Tools for a field rover hang on two upright rods in front of its body. Each rod is held at two heights, so four holders are needed a year. Datum: the wall's outer face, y outward.

- Rod: 25.4 mm in diameter, its axis at y = 21. It drops in from above until its collar rests on the holder.
- The rod must then be held without rattle, and must not pull out forwards.
- Wall: 3 mm laminate with a 2 mm backing plate inside. Two M3 screws come through it, 13 mm apart at one height.
- Load: 59 N downward on a holder, and about 85 N forward on an upper one, as the tool's weight hangs some 160 mm in front of the rods; shocks from rough ground.
- The tool is changed often in the field, with simple hand tools, and overtightening must do no harm.
- Blown sand.

A closed ring would rattle, so this is an open C that a screw pulls shut. The bore is 25.7 mm, which lets the rod drop in, and a 1.5 mm chamfer on top guides it. The mouth is 16 mm wide, so a 25.4 mm rod cannot leave forwards.

The wall of the C is 3.65 mm and the ears are 3.5 mm thick. They must bend by up to 0.8 mm each and spring back at every change of tool. That is why I choose 7075-T6. An M4 hole crosses the ears at y = 42, outside the rod. It leaves room for a sleeve between them that stops the ears before they yield.

The foot is 23 mm wide, with two M3 threads 6 mm deep. The clip is 16 mm high. The foot sees 59 N x 21 mm = 1.2 N m, and the forward pull adds about 43 N to each screw.

The profile is milled from plate, and tumbling takes off the edges.

The part in FreeCAD (millimetres):

```python
"""Payload clip. A payload's upright rod of 1 inch drops through two of them and hangs by its collar; a screw through the ears then pinches it. y runs out from the wall."""

from math import radians, sqrt, tan

import FreeCAD as App
import Part
from FreeCAD import Vector

PITCH = {3: 0.5, 4: 0.7, 5: 0.8, 6: 1, 8: 1.25}
CLEARANCE = {3: 3.4, 4: 4.5, 5: 5.5, 6: 6.6}
DRILL_POINT = 118
LEAD = 0.5  # by how much the chamfer's cutter starts inside the bore; the chamfer itself is CLIP_LEAD

CLIP_D = 33
CLIP_H = 16
CLIP_OUT = 21
CLIP_MOUTH = 16
CLIP_EAR = 48
CLIP_BOLT = 6.5
CLIP_BORE, CLIP_LEAD, CLIP_W, CLIP_PINCH = 25.4 + 0.3, 1.5, 23, 42  # a rod of 1 inch with its play


def tapped(at, d, depth):
    """The room that a drill and a tap leave, from a face into the metal along y."""
    r = d / 2
    core = r - PITCH[d] / 2
    end = depth + 3 * PITCH[d]
    tip = end + core / tan(radians(DRILL_POINT / 2))
    points = [(0, 0), (r, 0), (r, depth), (core, depth), (core, end), (0, tip), (0, 0)]
    section = Part.Face(Part.makePolygon([Vector(x, y, 0) for x, y in points]))
    return section.revolve(Vector(0, 0, 0), Vector(0, 1, 0), 360).translated(at)


ear = CLIP_MOUTH / 2
side = CLIP_W / 2
reach = sqrt((CLIP_D / 2) ** 2 - side ** 2)  # from the rod's axis to where the sides meet the round
throat = CLIP_OUT + sqrt((CLIP_BORE / 2) ** 2 - ear ** 2)  # where the mouth opens into the bore

# Outline, counterclockwise from the wall
back_right = Vector(side, CLIP_OUT - reach, 0)
front_right = Vector(side, CLIP_OUT + reach, 0)
front_left = Vector(-side, CLIP_OUT + reach, 0)
back_left = Vector(-side, CLIP_OUT - reach, 0)
throat_right = Vector(ear, throat, 0)
throat_left = Vector(-ear, throat, 0)

edges = Part.makePolygon([back_left, Vector(-side, 0, 0), Vector(side, 0, 0), back_right]).Edges
edges.append(Part.Arc(back_right, Vector(CLIP_D / 2, CLIP_OUT, 0), front_right).toShape())
edges += Part.makePolygon([front_right, Vector(side, CLIP_EAR, 0), Vector(ear, CLIP_EAR, 0), throat_right]).Edges
edges.append(Part.Arc(throat_right, Vector(0, CLIP_OUT - CLIP_BORE / 2, 0), throat_left).toShape())
edges += Part.makePolygon([throat_left, Vector(-ear, CLIP_EAR, 0), Vector(-side, CLIP_EAR, 0), front_left]).Edges
edges.append(Part.Arc(front_left, Vector(-CLIP_D / 2, CLIP_OUT, 0), back_left).toShape())
clip = Part.Face(Part.Wire(edges)).extrude(Vector(0, 0, CLIP_H))

# Upright edges where the sides meet the round, then those at the ends of the ears
upright = [e for e in clip.Edges if abs(e.CenterOfMass.z - CLIP_H / 2) < 1e-3]
corners = [
    e for e in upright
    if abs(abs(e.CenterOfMass.x) - side) < 1e-3 and 1e-3 < e.CenterOfMass.y < CLIP_EAR - 1e-3
]
clip = clip.makeFillet(3.5, corners)
tips = [
    e for e in clip.Edges
    if abs(e.CenterOfMass.z - CLIP_H / 2) < 1e-3 and abs(e.CenterOfMass.y - CLIP_EAR) < 1e-3
]
clip = clip.makeFillet(1, tips)

lead_in = Part.makeCone(
    CLIP_BORE / 2 - LEAD, CLIP_BORE / 2 + CLIP_LEAD, CLIP_LEAD + LEAD,
    Vector(0, CLIP_OUT, CLIP_H - CLIP_LEAD - LEAD),
)
lead_in.rotate(Vector(0, CLIP_OUT, 0), Vector(0, 0, 1), 90)  # its seam lies in the open mouth
clip = clip.cut(lead_in)

for s in (-1, 1):
    clip = clip.cut(tapped(Vector(s * CLIP_BOLT, 0, CLIP_H / 2), 3, 6))
clip = clip.cut(Part.makeCylinder(CLEARANCE[4] / 2, CLIP_W, Vector(side, CLIP_PINCH, CLIP_H / 2), Vector(-1, 0, 0)))

result = clip
Part.show(result)
```
